A 40 mm tube shaft brings one drive into the root of a robot's wrist, with up to 45 N m and about 1.1 kN of thrust from the mitre gear on its end. The tube runs in three thin ball bearings, 40 × 52 × 7 mm: one at its far end, 183 mm from the next, and two that this part holds in an 80 mm bore, through which the gear goes in ready mounted; from the casting's face round the bore, which is the floor of a 112 mm recess, one bearing ends 19 mm in, right behind the gear, and the other 6 mm out, four M5 threads lie on a 96 mm circle, and a reducer's end stands only 12 mm out. Shims must be able to set the gear's depth, oil surrounds everything, and 300 are needed a year.

The 12 mm in front of the reducer sets the flange: 6 mm of steel and 5 mm screw heads leave 1 mm. The flange is 110 mm across, 1 mm clear of the recess all round, and shims beneath it move tube and gear together.

Thin bearings need a stiff, round seat, since their rings follow whatever holds them. The sleeve therefore keeps 14 mm of steel between the 52 mm seats and its 80.012 mm outside. It is turned from C45 bar, which needs no tooling for 300 a year.

Only 25 mm of length is available, so each seat takes one end and the bearings' middles are 18 mm apart. Between them a 48 mm bore clears the tube by 4 mm all round and leaves a 2 mm shoulder behind each outer ring. The shoulders pass the gear's thrust into the flange and its screws, or into the casting.

CAD program (CadQuery, mm):

```python
"""Input cartridge. z runs out of the bore toward the reducer, from the apex, where the axes of the mitre gears meet; the casting's face lies at z = 78."""

import cadquery as cq

TIGHT = 0.012  # k6 on a shaft
SNUG = 0.004  # K6 or j6 at a bearing ring that stands still and is held both ways
CLEAR = {3: 3.4, 4: 4.5, 5: 5.5, 6: 6.6, 8: 9, 10: 11, 12: 13.5, 16: 17.5}

TUBE_BEARING = (40, 52, 7)  # 61808
CARTRIDGE_D, CARTRIDGE_FLANGE, CARTRIDGE_NOSE = 80, 110, 59
CARTRIDGE_HOLES = (96, 4)  # bolt circle diameter, count
INPUT_SEAT = 78  # from the apex to the input cartridge's flange
CARTRIDGE_COLLAR = 6
INPUT_BACK = INPUT_SEAT + CARTRIDGE_COLLAR


def cartridge_profile(d, flange, nose, back, bearing, way):
    """A flanged sleeve with a bearing seat in both ends."""
    seat, width = (bearing[1] - SNUG) / 2, bearing[2]
    return [
        (d / 2 - 1, nose),
        (d / 2, nose + 2),
        (d / 2, back - CARTRIDGE_COLLAR),
        (flange / 2, back - CARTRIDGE_COLLAR),
        (flange / 2, back - 0.5),
        (flange / 2 - 0.5, back),
        (seat + 0.5, back),
        (seat, back - 0.5),
        (seat, back - width),
        (way / 2, back - width),
        (way / 2, nose + width),
        (seat, nose + width),
        (seat, nose + 0.5),
        (seat + 0.5, nose),
    ]


INPUT_CARTRIDGE_PROFILE = cartridge_profile(
    CARTRIDGE_D + TIGHT, CARTRIDGE_FLANGE, CARTRIDGE_NOSE, INPUT_BACK, TUBE_BEARING, 48
)

bolt_circle, count = CARTRIDGE_HOLES

result = (
    cq.Workplane("XZ")
    .polyline(INPUT_CARTRIDGE_PROFILE)
    .close()
    .revolve(360, (0, 0), (0, 1))
    .faces(">Z")
    .workplane(origin=(0, 0, INPUT_BACK))
    .polarArray(bolt_circle / 2, 180 / count, 360, count)
    .hole(CLEAR[5])
)
```
